- Catches mud thrown forward by a crawler track, and carries an emergency stop button within reach of people beside the machine.
- Datum: x from the machine's centreline, y rearward from the axis of a cable reel in front, z from the ground.
- The track's foremost point is at y = 1078. Its top is at z = 574, and its shoes run from x = -730 to -430.
- Behind stands an upright skirt plate with its front face at y = 1003, from x = -796 to -495, its top edge at z = 640.
- A side plate closes the outer end at x = -796.
- A reel beam in front ends at y = 540, between z = 410 and 560.
- The button box, 68 mm square, is centred on (-560, 915), with M4 screws at (-580, 888) and (-540, 942). It needs a level seat and is struck by hand.
- 30 a year.

Two things set the shape: a level place for the button, and a front that sheds mud downward. One sheet does both. It runs level at z = 636 from the skirt to y = 830, then slopes down at about 30 degrees to z = 518 at y = 630. That leaves 90 mm to the reel beam.

It is 366 mm wide, from the side plate to x = -430, where the track's shoes end. The skirt behind it is only 301 mm wide: a sheet that ended with the skirt at x = -495 would let mud from the shoes' inner 65 mm get past. So the sheet runs on past the skirt's end, with its rear edge free over those 65 mm, and leaves 30 mm to the frame's side at x = -400. I use 4 mm S355, laser-cut with a single fold of 30 mm inside radius. Welds along the skirt and the side plate hold two edges, so the sheet doesn't hang from its rear edge alone when someone hits the button.

The two M4 holes are tapped straight into the sheet, which is enough for a light plastic box.

The part in CadQuery (millimetres):

```python
"""Mudguard. Its x and y are the machine's y and z; its z runs inward from the sheet's outer end at the machine's x = -796."""

import math
import cadquery as cq

HALF = 800  # half the width of the bed
SHEET = 4
BED_FRONT = 995
MUDGUARD_X = 430  # the sheet's inner end, level with the track shoes' inner edge; the skirt ends at 495
STOP_SCREWS = [(-20, -27), (20, 27)]
NEAR_STOP_AT = (-560, 915)


def moved(points, by):
    return [(u + by[0], v + by[1]) for u, v in points]


MUDGUARD_LINE = [(BED_FRONT + 8, 636), (830, 636), (630, 518)]


def make_mudguard():
    front, bend, end = MUDGUARD_LINE
    slope = math.atan2(bend[1] - end[1], bend[0] - end[0])
    width = HALF - SHEET - MUDGUARD_X
    inner_bend = (bend[0] + SHEET * math.tan(slope / 2), bend[1] - SHEET)
    inner_end = (end[0] + SHEET * math.sin(slope), end[1] - SHEET * math.cos(slope))

    sheet = (
        cq.Workplane("XY")
        .polyline([front, bend, end, inner_end, inner_bend, (front[0], front[1] - SHEET)])
        .close()
        .extrude(width)
        .edges("|Z")
        .edges(cq.selectors.NearestToPointSelector((*bend, width / 2)))
        .fillet(30 + SHEET)
        .edges("|Z")
        .edges(cq.selectors.NearestToPointSelector((*inner_bend, width / 2)))
        .fillet(30)
    )
    screws = (
        cq.Workplane("XZ", origin=(0, front[1], 0))
        .pushPoints([(y, x + HALF - SHEET) for x, y in moved(STOP_SCREWS, NEAR_STOP_AT)])
        .circle(4 / 2)
        .extrude(SHEET)
    )
    return sheet.cut(screws)


result = make_mudguard()
```
